On each end of a small crankshaft, a washer has to keep a roller cage on its eccentric and guide the disc that the rollers carry. The journal is 17 mm with a 0.4 fillet at its shoulder. The washer is clamped between that shoulder, which is the eccentric's end face, 25.4 across and 1.3 off the axis, and a bearing cone whose face stands 1.3 away.

The cage reaches from 29 to 33 in diameter about the eccentric. The disc's bore is 36, chamfered 0.3 at its mouths, and both swing 1.3 off the crank's axis. Round the washer is a 40 mm bore, coaxial with the crank. The disc rubs on the washer lightly, in grease, at 600 rpm. Four go into each unit, 80,000 a year.

A flat ring does this job, and at 80,000 a year it is blanked from C45 strip, then hardened against the rubbing disc and ground on both faces to 1.3.

The outside is 38.5. With the disc's bore swung 1.3 off centre, the washer overlaps the disc by about 2.2 on the near side and covers the cage all round. It still clears the 40 mm bore, even when it sits off centre on its journal.

The 17.9 bore leaves 0.44 round the journal, just enough to pass over the 0.4 fillet, so the washer lies flat on the shoulder when it is set central. The clamping holds it; it needs no closer fit.

The part in build123d (millimetres):

```python
"""Thrust washer."""

from build123d import *

JOURNAL_D = 17
CUP_D = 40
WASHER_D, WASHER_BORE, WASHER_T = CUP_D - 1.5, JOURNAL_D + 0.9, 1.3  # they overlap the discs, so the crank's ground shoulders set the discs' end float
outer_d = WASHER_D
bore = WASHER_BORE
thickness = WASHER_T

with BuildPart() as ring:
    with BuildSketch():
        Circle(outer_d / 2)
        Circle(bore / 2, mode=Mode.SUBTRACT)
    extrude(amount=thickness)

result = ring.part
```
